A drone's battery stands between two end faces, with one soft pad at each end to hold it without a strap.

- The end faces are 110 mm apart. Packs are 85 to 90 mm long, with ends of 55 x 40 mm, and weigh 285 g.
- Each pad sits in a round recess 24 mm across and stays there when the pack is changed.
- The pack turns by 16 degrees against one of the pads each time the bay is opened or closed.
- Both pads must still press on the shortest pack.
- Full thrust accelerates the pack at 76 m/s², so it pushes with about 22 N. Flat stops 2.5 mm beyond the longest pack's rest position catch anything harder.
- Dry, 0 to 40 °C.
- 400 pads a year.

The longest pack leaves 10 mm at each end and the shortest leaves 12.5. A pad 15 mm thick is squeezed by a third in the first case and by a sixth in the second, so it presses on both.

I cut it from self-adhesive, closed-cell rubber foam sheet of that thickness, in a grade that takes 45 to 60 kPa to squeeze by a quarter. A very soft foam would let full thrust push the longest pack onto its stop. There one pad is squeezed by half and the other by a sixth, and the difference must carry 22 N on 380 mm², which is 58 kPa. At 45 kPa for a quarter, that third gives 60 kPa, and rubber foam stiffens further as it is squeezed. The adhesive keeps it in its recess, and a smooth skin on the other face lets the pack slide as it turns.

It is round, so the turning pack meets no corner that could catch and peel. At 22 mm across it has 1 mm all round in the recess, which gives the foam room to bulge. It needs no holes or steps: one outline, cut straight through the sheet, makes the whole part, and the same pad serves both ends.

The part in CadQuery (millimetres):

```python
"""Battery pad."""

import cadquery as cq

CUSHION_D = 22
CUSHION_T = 15

result = cq.Workplane("XY").circle(CUSHION_D / 2).extrude(CUSHION_T)
```
